This socket joins a servo motor's 5 V signal cable to its inner harness. With zero at its middle on the motor's flat pad, it covers a well of 9.2 x 11.4 mm (1 mm corners) whose rim holds a rubber seal 1.25 mm wide at most, is held by two 1.8 mm tapping screws at ±(7.4, 1.5), and must fit inside a ridge of 23.7 x 16.5 mm. It holds nine 0.8 mm pins, three by three at 2.2 mm, with collars 1.28 mm wide from 0 to 0.4 mm, tips at 5.1 mm and tails at -3.1 mm; the plug enters an opening 9.4 mm square, goes in one way only and is held by M2 screws at ±(7.9, -4), and a soft cap covers the socket in transport, 60,000 times a year.

Nine pins have to be held, spaced and sealed at once, so the socket is injection moulded round them, in flame-retardant PBT with 30 % glass.

The floor reaches from the 1.5 mm deep spigot to 1.5 mm above the pad. It buries the collars, so the plug can neither push nor pull a pin out. The body is 6 mm high, which leaves the tips 0.9 mm below the rim.

A flange of 23.2 x 16 mm and 1 mm thick covers the seal and clears the ridge. The spigot is 0.15 mm smaller than the well all round and tapers by 3°.

Two opposite corners of the body are cut down to 1.2 mm, so the tapping screws' heads sit low. The other two keep their full height and take M2 inserts for the plug, in blind holes 4.5 mm deep. A key on one wall, 1.1 mm off the middle, stops the plug from going in turned round.

CAD program (build123d, mm):

```python
"""Encoder socket."""

import math
from build123d import *

LEAST_DRAFT = 0.6
MOULD_DRAFT = 1
CORE_DRAFT = 3
MOULD_PLAY = 0.15
WELL = (9.2, 11.4, 1)
ENCODER_FLANGE, ENCODER_FLANGE_T = (23.2, 16, 3.2), 1
ENCODER_BODY, ENCODER_BODY_H = (21, 14, 2.2), 6
ENCODER_MOUTH, ENCODER_FLOOR = (9.4, 9.4, 1), 1.5
ENCODER_EAR, ENCODER_INSERT, ENCODER_SEAT = (7.4, 1.5), (7.9, -4), 1.2
SIGNAL_PIN, SIGNAL_PITCH = 0.8, 2.2


def grown(size, by):
    """A rounded rectangle (width, depth, corner), larger all round."""
    return size[0] + 2 * by, size[1] + 2 * by, max(size[2] + by, 0.3)


def half_section(points):
    """The (radius, z) outline of a round piece, to revolve."""
    with BuildSketch(Plane.XZ) as section:
        Polygon(*points, align=None)
    return section.sketch


ENCODER_SCREWS, ENCODER_INSERTS = ([(x, y), (-x, -y)] for x, y in (ENCODER_EAR, ENCODER_INSERT))
SIGNAL_PINS = [(SIGNAL_PITCH * i, SIGNAL_PITCH * j) for j in (-1, 0, 1) for i in (-1, 0, 1)]


def contact_outline(d, tail, tip):
    """(radius, z) of a headed contact pin whose collar stands on z = 0."""
    return [(0, -tail), (d / 2 - 0.15, -tail), (d / 2, -tail + 0.3), (d / 2, 0), (0.8 * d, 0), (0.8 * d, 0.4), (d / 2, 0.4), (d / 2, tip - 0.4), (d / 4, tip), (0, tip)]


SIGNAL_CONTACT = (SIGNAL_PIN, 3.1, 5.1)


def make_signal_contact():
    with BuildPart() as contact:
        revolve(half_section(contact_outline(*SIGNAL_CONTACT)))
    return contact.part


signal_contact = make_signal_contact()
with BuildPart() as socket:
    with BuildSketch():
        RectangleRounded(*ENCODER_FLANGE)
    extrude(amount=ENCODER_FLANGE_T)
    with BuildSketch(Plane.XY.offset(ENCODER_FLANGE_T)):
        RectangleRounded(*ENCODER_BODY)
    extrude(amount=ENCODER_BODY_H - ENCODER_FLANGE_T, taper=LEAST_DRAFT)
    with BuildSketch(Plane.XY.offset(ENCODER_SEAT)):  # two corners are cut away for the screws
        with Locations(*[(x + math.copysign(3.1, x), y + math.copysign(3.1, y)) for x, y in ENCODER_SCREWS]):
            RectangleRounded(10, 10, 1.8)
    extrude(amount=ENCODER_BODY_H, taper=-LEAST_DRAFT, mode=Mode.SUBTRACT)
    with BuildSketch():  # spigot in the cover's well
        RectangleRounded(*grown(WELL, -MOULD_PLAY))
    extrude(amount=-1.5, taper=CORE_DRAFT)
    with BuildSketch(Plane.XY.offset(ENCODER_BODY_H)):  # the plug's room and its key
        RectangleRounded(*ENCODER_MOUTH)
        with Locations((SIGNAL_PITCH / 2, ENCODER_MOUTH[1] / 2)):
            RectangleRounded(1.2, 2, 0.3, mode=Mode.SUBTRACT)
    extrude(amount=ENCODER_FLOOR - ENCODER_BODY_H, taper=MOULD_DRAFT, mode=Mode.SUBTRACT)
    with Locations(*SIGNAL_PINS):  # the contacts' collars lie within the floor
        add(signal_contact, mode=Mode.SUBTRACT)
    with Locations(*ENCODER_SCREWS):
        Hole(1)
    with Locations(*[(x, y, ENCODER_BODY_H) for x, y in ENCODER_INSERTS]):
        Hole(1.5, 4.5)  # M2 inserts for the plug's screws

result = socket.part
```
